Twenty of these per drum, 60,000 a year: each passes the pull of a tuning rod to the drum's hoop, 500 N held for years. Take the rod's axis and the crest of the hoop's rim as datum.

The rim is round, 3.45 mm radius, its crest 8.35 mm inward of the rod. Behind it is a groove with a 1.15 mm floor radius, centred 12.55 mm inward and 2.7 deep. The groove's far side is the hoop's wall, 13.7 mm inward of the rod, which rises 13.3 above the crest. In front the rim runs into a skirt, 4.9 mm inward of the rod and 190.1 from the drum's axis, which ends 12.7 mm down.

The 5.5 mm rod has an 8.5 mm collar, turned by a key from above, over two 1 mm washers, the larger 12 mm across. A rubber bush, 8 mm across and 4 long, pushes in from below and grips the rod. After a few turns the claw must lift and swing outward off the hoop. It's on show, and gets sweaty.

At 60,000 a year a shape like this is a zinc die casting, tumbled, polished and chromed.

The rod pulls 8.35 mm outside the rim, so 500 N tips the claw with 4.2 N m. The hook sits on the rim, and a heel below leans on the skirt. The round rim's push passes through its centre, 3.45 mm below the crest, so the heel's lever is 12.7 - 3.45 = 9.3 mm, and that is about 450 N. The heel starts with only 0.05 mm of play and half a degree of draft, so the claw seats almost upright. The lip stays 0.2 mm off the groove's floor, which keeps the load on the rim. It reaches 2.6 mm below the crest, so a short lift frees it.

The body is a 16 mm barrel round the rod. A 12.6 mm recess in its sloping top centres the washers, and a 7.6 mm bore below squeezes the rubber bush. Steady stress is the risk: I estimate 60 to 90 MPa at the worst point, near zinc's limit for creep, so samples must be held under load.

CAD program (CadQuery, mm):

```python
"""Claw. Origin on the rod's axis at the middle of the drum's shell, x outward, z up; the crest of the hoop's rim is at z = 71.73."""

from math import cos, radians, sin, tan
import cadquery as cq

HOOP_T = 2.3
HOOP_LIP_R = 177
HOOP_R = 181.3
HOOP_BEND = 1.15
GROOVE_Z = 69
GROOVE_ANGLE = 66
ROD_R = 195
CLAW_Z, CLAW_BOTTOM, CLAW_TOP, CLAW_SLOPE, CLAW_D, RECESS_D = 73.4, 58.3, 76.2, 12, 16, 12.6
LOCK_D = 7.6
HEEL_PLAY = 0.05
HEEL_DRAFT = 0.5
DRAFT = 1
GROOVE_R = HOOP_R + HOOP_BEND


def spoke(radius, angle):
    return cq.Vector(radius * cos(radians(angle)), radius * sin(radians(angle)), 0)


def course(start, heading, moves):
    """The line of a section, and the point where it ends."""
    at = start
    line = cq.Workplane("XZ").moveTo(at.x, at.y)
    for move in moves:
        if isinstance(move, tuple):
            radius, angle = move
            side = 90 if angle > 0 else -90
            centre = at + spoke(radius, heading + side)
            middle = centre + spoke(radius, heading - side + angle / 2)
            at = centre + spoke(radius, heading - side + angle)
            line = line.threePointArc((middle.x, middle.y), (at.x, at.y))
            heading += angle
        else:
            at = at + spoke(move, heading)
            line = line.lineTo(at.x, at.y)
    return line, at


def turned(*points):
    return cq.Workplane("XZ").polyline(points).close().revolve(360, (0, 0), (0, 1))


def claw_recess():
    return turned((0, CLAW_Z), (RECESS_D / 2, CLAW_Z), (RECESS_D / 2 + 0.3, CLAW_Z + 7), (0, CLAW_Z + 7))


def outline(height):
    """The claw's outline at a height above its bottom, wider by the draft."""
    radius = CLAW_D / 2 - 0.3 + height * tan(radians(DRAFT))
    barrel_start, barrel_end = spoke(radius, -86), spoke(radius, 86)
    back_end, back_start = barrel_end + spoke(18, 176), barrel_start + spoke(18, -176)
    return (
        cq.Workplane("XY", origin=(0, 0, CLAW_BOTTOM + height))
        .moveTo(barrel_start.x, barrel_start.y)
        .threePointArc((radius, 0), (barrel_end.x, barrel_end.y))
        .lineTo(back_end.x, back_end.y)
        .lineTo(back_start.x, back_start.y)
        .close()
        .val()
    )


claw = cq.Workplane(obj=cq.Solid.makeLoft([outline(0), outline(22)], True))

slope = radians(CLAW_SLOPE)
top = cq.Plane(origin=(0, 0, CLAW_TOP), xDir=(cos(slope), 0, -sin(slope)), normal=(sin(slope), 0, cos(slope)))
claw = claw.cut(cq.Workplane(top).rect(80, 80).extrude(30))
claw = claw.faces(">Z or <Z").edges().fillet(0.7)

nose, rim = HOOP_BEND - 0.3, HOOP_BEND + HOOP_T  # the hook rides on the groove's rim, clear of its floor, and the heel leans on the skirt
lip = cq.Vector(GROOVE_R, GROOVE_Z + HOOP_BEND, 0) + spoke(HOOP_BEND - nose, GROOVE_ANGLE - 90)
start = lip + spoke(nose, 180 + DRAFT) + spoke(12, 90 + DRAFT)
hook, end = course(
    start,
    DRAFT - 90,
    [12, (nose, 90 - DRAFT + GROOVE_ANGLE), (rim, -GROOVE_ANGLE), (rim + HEEL_PLAY, HEEL_DRAFT - 90), 13],
)
groove = (
    hook.lineTo(HOOP_LIP_R, end.y)
    .lineTo(HOOP_LIP_R, start.y)
    .close()
    .revolve(10, (0, 0), (0, 1))
    .rotate((0, 0, 0), (0, 0, 1), -5)
    .translate((-ROD_R, 0, 0))
)
claw = claw.cut(groove)
claw = claw.cut(claw_recess())
claw = claw.cut(
    turned((0, CLAW_BOTTOM), (LOCK_D / 2, CLAW_BOTTOM), (LOCK_D / 2 - 0.2, CLAW_Z - 5), (3.05, CLAW_Z - 4.5),
           (2.95, CLAW_Z), (0, CLAW_Z))
)

result = claw
```
